A domed lidar, 80 mm across, hangs outside each front corner of a sweeping machine on an arm whose load-bearing core is wanted here, one part for both sides, 600 a year. From the lidar's axis and top face, the seat inside the machine is 98 mm higher and has four M6 threads 202 and 224 mm back, ±36 mm across, and two 6 mm dowels 213 mm back, ±22 mm across. The lidar takes three M4 screws on a 52 mm circle and a cable in the middle; a plastic cover needs two M4 screws 36 mm back, ±33 mm across, and an M5 thread between the dowels. The core lies inside this cover, whose room ends 43 mm ahead of the axis, is 81 mm wide there and widens by 6° a side toward the machine; it is fitted through a notch 108 mm wide in the roof. People will lean on the lidar with 300 N, and after service it must point as before.

Seat and lidar are two parallel levels, so a strip with two bends joins them, and one blank serves both sides. It is laser-cut, bent, tumbled for the hands that meet it, and powder-coated. A laser holds only about 0.1 mm, so the dowels' hole and slot are cut small, then reamed and milled to 6.05 mm, and the M5 hole is tapped. All three are plugged against the powder: at 0.06 mm or more on each wall it would keep the dowels out.

The weakest place is the first row of bolts: 300 N × 202 mm = 61 N m on 92 mm of width less two holes. At 5 mm thick that is 185 MPa. At 4 mm it would be 288 MPa, too near the 355 of this steel.

The strip is about 105 mm wide at the slope, narrows to 92 mm at the seat and tapers to a rounded tip round the lidar. A 16 mm hole passes the cable.

The dowels bring the aim back. One sits in a 6.05 mm hole. The other has a slot 7.5 mm long that points at the first, so it fixes the angle and leaves their distance free. Each dowel has a play of 0.05 mm, so from one fitting to the next the aim can turn by at most 0.1 mm over 44 mm, or 0.13°.

The part in FreeCAD (millimetres):

```python
"""Front core. x: outward along the arm from the lidar's axis, so that "back" is -x; z: up from the floor, with the lidar's top face at 1062 and the seat at 1160."""

import math
import FreeCAD as App
import Part
from FreeCAD import Vector

WALL = 3  # of the plastic cover round the core
ARMS = {
    "front": dict(under=1062, root=1160, knee=(-85, -163), bolts=(-202, -224), across=(-36, 36), dowels=[(-213, -22), (-213, 22)], neck=46),
}
ARM_TIP, ARM_HALF, ARM_TAPER, CORE_T = 46, 43, 6, 5
COVER_TIE = (-213, 0)
POD_PCD = 52
COVER_SCREWS = [(-36, -33), (-36, 33)]
DOWEL_FIT, DOWEL_SLOT = 6.05, 7.5  # a front core has a hole for one dowel, and a slot so long for the other
CLEAR = {4: 4.5, 6: 6.6}  # clearance holes


def sin(angle):
    return math.sin(math.radians(angle))


def cos(angle):
    return math.cos(math.radians(angle))


def tan(angle):
    return math.tan(math.radians(angle))


def ring_of(diameter, count, start=0, centre=(0, 0)):
    """Points on a pitch circle."""
    return [(centre[0] + diameter / 2 * cos(start + 360 * k / count), centre[1] + diameter / 2 * sin(start + 360 * k / count)) for k in range(count)]


def outline(*corners):
    """A flat shape through corners (u, v), or (u, v, radius) where they are rounded."""
    points, turns = [Vector(*c[:2]) for c in corners], []
    for k, point in enumerate(points):
        back, on = (points[k - 1] - point).normalize(), (points[(k + 1) % len(points)] - point).normalize()
        half, radius = math.degrees(back.getAngle(on)) / 2, corners[k][2] if len(corners[k]) > 2 else 0
        if radius:
            reach, bulge = radius / tan(half), radius / sin(half) - radius
            turns.append([point + back * reach, point + (back + on).normalize() * bulge, point + on * reach])
        else:
            turns.append([point])
    edges = []
    for k, turn in enumerate(turns):
        edges.append(Part.LineSegment(turns[k - 1][-1], turn[0]).toShape())
        if len(turn) > 1:
            edges.append(Part.Arc(*turn).toShape())
    return Part.Face(Part.Wire(edges))


def holes(shape, diameter, points):
    """The shape with upright holes right through it."""
    return shape.cut([Part.makeCylinder(diameter / 2, 400, Vector(x, y, 1000)) for x, y in points])


def folded(points, thickness, radius):
    """The section of bent sheet whose right-hand face runs through the points (u, v), or (u, v, radius); radius is inside the bends."""
    ways = [(Vector(*b[:2]) - Vector(*a[:2])).normalize() for a, b in zip(points, points[1:])]
    lefts = [Vector(-w.y, w.x, 0) for w in ways]
    near, far = [], []
    for k, (u, v, *own) in enumerate(points):
        before, after, inside = lefts[max(k - 1, 0)], lefts[min(k, len(ways) - 1)], own[0] if own else radius
        q = Vector(u, v, 0) + (before + after) * (thickness / (1 + before.dot(after)))
        radii = [] if k in (0, len(ways)) else [inside + thickness, inside][:: 1 if before.cross(after).z > 0 else -1]
        near.append((u, v, *radii[:1]))
        far.append((q.x, q.y, *radii[1:]))
    return outline(*near, *reversed(far))


def arm_plan(back, inset):
    half = lambda s: ARM_HALF + (ARM_TIP - s) * tan(ARM_TAPER) - inset
    return [(back, -half(back)), (ARM_TIP - inset, -half(ARM_TIP - inset), 26 - inset), (ARM_TIP - inset, half(ARM_TIP - inset), 26 - inset), (back, half(back))]


def arm_bolts(end):
    return [(s, t) for s in ARMS[end]["bolts"] for t in ARMS[end]["across"]]


def arm_core(end):
    """The bent steel floor of an arm, which carries the pod from the upper frame."""
    arm = ARMS[end]
    tail, (low, high) = arm["bolts"][1] - 14, arm["knee"]
    wide = arm_plan(low + 8, WALL + 0.6)
    section = folded([(tail, arm["root"]), (high, arm["root"]), (low, arm["under"]), (ARM_TIP, arm["under"])], CORE_T, 6)
    section = section.rotated(Vector(0, 0, 0), Vector(1, 0, 0), 90).translated(Vector(0, -60, 0))
    sheet = section.extrude(Vector(0, 120, 0))
    half, neck = wide[-1][1], high - 9
    plan = outline(*wide, (neck, half), (neck, arm["neck"], 3), (tail, arm["neck"], 5), (tail, -arm["neck"], 5), (neck, -arm["neck"], 3), (neck, -half))
    core = sheet.common(plan.translated(Vector(0, 0, 1000)).extrude(Vector(0, 0, 400)))
    core = holes(core, CLEAR[6], arm_bolts(end))
    core = holes(core, DOWEL_FIT, arm["dowels"][:1])
    core = holes(core, 5, [COVER_TIE])
    core = holes(core, CLEAR[4], ring_of(POD_PCD, 3) + COVER_SCREWS)
    return holes(core, 16, [(0, 0)])


arm = ARMS["front"]
core = arm_core("front")

# the slot points at the other dowel: it clocks the arm, and leaves their distance free
x, y = arm["dowels"][1]
z = arm["root"]
r = DOWEL_FIT / 2
s = DOWEL_SLOT / 2 - r
slot = Part.Wire([
    Part.Arc(Vector(x + r, y + s, z), Vector(x, y + s + r, z), Vector(x - r, y + s, z)).toShape(),
    Part.LineSegment(Vector(x - r, y + s, z), Vector(x - r, y - s, z)).toShape(),
    Part.Arc(Vector(x - r, y - s, z), Vector(x, y - s - r, z), Vector(x + r, y - s, z)).toShape(),
    Part.LineSegment(Vector(x + r, y - s, z), Vector(x + r, y + s, z)).toShape(),
])
core = core.cut(Part.Face(slot).extrude(Vector(0, 0, CORE_T)))

result = core.removeSplitter()
Part.show(result)
```
